The gas valves in our nitrogen generator close with a disc on a metal seat. A machine has ten valves, so we need 1,500 discs a year, plus spares.

The seat is flat, with an 18 mm bore, in a chamber 28.5 mm wide. The disc is backed by a holder with a flat face of 25 mm. An M5 stud stands 11.5 mm out of that face; a washer of 10 mm diameter and a nut on the seat side take 7.2 mm of it.

A spring shuts the valve with 455 N. Gas at up to 1.0 MPa pushes from below, and the valve must stay tight against it without pilot air. Some valves close 514,000 times a year. The gas is dry air or nitrogen at 5 to 40 °C with traces of oil, and nobody lubricates the seat.

How wide the disc touches the seat decides whether the valve stays shut. If the full 24 mm face sealed, gas at 1.0 MPa would push with 452 N and cancel the 455 N spring. So the face is relieved outside a land of 20.5 mm. The gas then has 1.0 x π/4 x 20.5² = 330 N, and 125 N is left for sealing.

The land overlaps the 18 mm bore by 1.25 mm all round, an area of 76 mm². The remaining force presses there with 1.6 MPa, more than the gas pressure. Without gas it is 6 MPa, which PTFE bears when backed by the holder.

PTFE seals dry on metal and tolerates the oil traces. It can't be injection moulded like common plastics, so the disc is turned, drilled and parted from rod. At 3 mm thick it leaves the nut its full thread, and the 5.1 mm hole centres it on the stud.

The model, in FreeCAD:

```python
"""Valve disc. Only a narrow land meets the seat, so that the spring beds it gas-tight against 1 MPa from below."""

import FreeCAD as App
import Part
from FreeCAD import Vector

DISC_D = 24
DISC_T = 3
DISC_LAND = 20.5
DISC_RELIEF = 1
DISC_HOLE = 5.1


def turned(points):
    """A profile of (radius, height), revolved about the z axis."""
    corners = [Vector(r, 0, z) for r, z in points]
    profile = Part.Face(Part.makePolygon(corners + corners[:1]))
    return profile.revolve(Vector(0, 0, 0), Vector(0, 0, 1), 360)


result = turned([(DISC_HOLE / 2, 0), (DISC_LAND / 2, 0), (DISC_D / 2, DISC_RELIEF), (DISC_D / 2, DISC_T), (DISC_HOLE / 2, DISC_T)])
Part.show(result)
```
